Top of the fixed column in a docking head that floats sideways. It carries a drive shaft and four clamp spindles. Heights are from the top of the moving plate around it, z = 0.

- Below: a 26 mm square post with R3 corners rises 2 mm above z = 0, with M3 threads at (±9, ±9). Two slides around it end at z = −0.1 and must be kept down.
- A moving plate with its top at z = 0 surrounds this; its 50 mm bore wanders 2.8 mm off centre.
- Shaft: 8 mm, in a 16 × 5 mm bearing flush with the top at z = 16.
- Spindles: on the diagonals at 27 mm radius, in 6 mm bushes from z = 11 to 16. Thrust bearings 10 mm round push up at z = 11 with 80 N each.
- A clamp frame with a 44 mm square opening, turned 45°, moves between z = 0.7 and 5.5.
- A 3 mm pin at 18.2 mm radius reaches down to z = 14.5. It must stop at 45° and 135° under 3 N·m.
- 60 needed yearly.

Everything here depends on five bores standing true to one square post. I mill the block from 6061-T6: first the underside with its 26.1 mm square seat, then all bores from the top in one set-up. The seat centres and clocks the block, and four counterbored M3 screws hold it.

The upper 5 mm is a full 46 mm square that carries the bushes. Below it the corners are cut back to 43 mm across, which clears the clamp frame by 0.5 mm a side and leaves the same gap beside the thrust bearings. The lowest millimetre is a 42 mm round boss. It keeps the slides down, yet stays inside the wandering bore: 25 − 2.8 = 22.2 mm against its 21 mm radius.

An arc slot, 3.4 mm wide and 2 mm deep, gives the pin its two ends; 3 N·m at 18.2 mm is 165 N. The price of the 46 mm outline is a wall of only 0.9 mm outside each bush.

The model, in build123d:

```python
"""Gear block."""

import math
from build123d import *

LOCK = 90
CLEAR = {2.5: 2.7, 3: 3.2, 4: 4.3, 6: 6.6}
COATED_PLAY = 0.1
LEAD_IN, EDGE = 0.5, 0.3  # EDGE is the lead-in at the mouth of the bearing's bore
HOUSING_H = 93
PLATE_T = 5
COLUMN_W = 46
BLOCK_TOP = 148
PEDESTAL_H = 17
WAIST_W = 26
WAIST_SEAT = 2
TIE_XY = 9
TIE_BORE_D = 5.8
TIE_BORE_H = 4.5
BEARING_D = 16
BEARING_W = 5
SEAT_TIGHT = 0.01
SHAFT_WAY_D = 13
BLOCK_BOSS_D, BLOCK_BOSS_H, BLOCK_NECK_AF = 42, 1, 43  # the neck's corners make room for the spindles
STOP_D = 3
STOP_R = 18.2
STOP_SLOT_W = 3.4
STOP_SLOT_H = 2
RACE_T = 3
THRUST_T = 1
BALL_D = 5
SLIDE_IN_R = 2.5
MIDDLE_T = 8
MODULE = 0.5
WHEEL_TEETH = 88
PINION_TEETH = 20
SPINDLE_COLLAR_T = 1.3
BUSH_D = 6
SPINDLE_BEARING_H = 4
CLAMP_T = 4
CLAMP_GAP = 0.25
BACK_OFF = 0.2
PAD_T = 1.25
FOOT_Z = HOUSING_H + PLATE_T
RACE_Z = FOOT_Z + PEDESTAL_H
SLIDE_Z = RACE_Z + RACE_T
MIDDLE_Z = SLIDE_Z + BALL_D + THRUST_T
BLOCK_Z = MIDDLE_Z + MIDDLE_T
CLAMP_Z = BLOCK_Z + CLAMP_GAP + PAD_T
SPINDLE_Z = CLAMP_Z + CLAMP_T + BACK_OFF + SPINDLE_COLLAR_T
BUSH_Z = SPINDLE_Z + SPINDLE_BEARING_H
BLOCK_H = BLOCK_TOP - BLOCK_Z
BLOCK_NECK_H = BUSH_Z - BLOCK_Z
GEAR_R = MODULE * (WHEEL_TEETH + PINION_TEETH) / 2


def polar(r, count, start=0.0):
    """Evenly spaced places on a circle."""
    return [(r * math.cos(math.radians(start + 360 * k / count)), r * math.sin(math.radians(start + 360 * k / count))) for k in range(count)]


def corners(x, y):
    return [(x, y), (-x, y), (-x, -y), (x, -y)]


TIES = corners(TIE_XY, TIE_XY)
SPINDLES = polar(GEAR_R, 4, 45)
STOP_ANGLE = 135  # where the stop pin stands with the lock open
UP, DOWN = (Align.CENTER, Align.CENTER, Align.MIN), (Align.CENTER, Align.CENTER, Align.MAX)


def from_above(places, z):
    return [Pos(x, y, z) for x, y in places]


def bore(d, depth):
    Cylinder(d / 2, depth, align=DOWN, mode=Mode.SUBTRACT)


def lead_in(d, size=LEAD_IN):
    Cone(d / 2, d / 2 + size, size, align=DOWN, mode=Mode.SUBTRACT)


def neck_outline():
    with BuildSketch() as outline:
        Rectangle(COLUMN_W, COLUMN_W)
        Rectangle(BLOCK_NECK_AF, BLOCK_NECK_AF, rotation=45, mode=Mode.INTERSECT)
    return outline.sketch


def stop_slot():
    """An arc slot whose ends meet the stop pin at open and at locked."""
    short = math.degrees((STOP_SLOT_W - STOP_D) / 2 / STOP_R)
    with BuildSketch() as slot:
        with BuildLine() as path:
            CenterArc((0, 0), STOP_R, STOP_ANGLE - LOCK + short, LOCK - 2 * short)
        SlotArc(path.wire(), STOP_SLOT_W)
    return slot.sketch


with BuildPart() as part:
    Cylinder(BLOCK_BOSS_D / 2, BLOCK_BOSS_H, align=UP)
    extrude(Pos(0, 0, BLOCK_BOSS_H) * neck_outline(), BLOCK_NECK_H - BLOCK_BOSS_H)
    with BuildSketch(Plane.XY.offset(BLOCK_NECK_H)):
        Rectangle(COLUMN_W, COLUMN_W)
    extrude(amount=BLOCK_H - BLOCK_NECK_H)
    # The square seat locates and clocks the block on the pedestal's waist.
    with BuildSketch():
        RectangleRounded(WAIST_W + COATED_PLAY, WAIST_W + COATED_PLAY, SLIDE_IN_R)
    extrude(amount=WAIST_SEAT, mode=Mode.SUBTRACT)
    Hole(SHAFT_WAY_D / 2)
    with Locations((0, 0, BLOCK_H)):
        bore(BEARING_D - SEAT_TIGHT, BEARING_W)
        lead_in(BEARING_D - SEAT_TIGHT, EDGE)
    with Locations(from_above(SPINDLES, BLOCK_H)):
        Hole(BUSH_D / 2)
    with Locations(from_above(TIES, BLOCK_H)):
        CounterBoreHole(CLEAR[3] / 2, TIE_BORE_D / 2, TIE_BORE_H)
    extrude(Pos(0, 0, BLOCK_H) * stop_slot(), STOP_SLOT_H, dir=(0, 0, -1), mode=Mode.SUBTRACT)

result = part.part
```
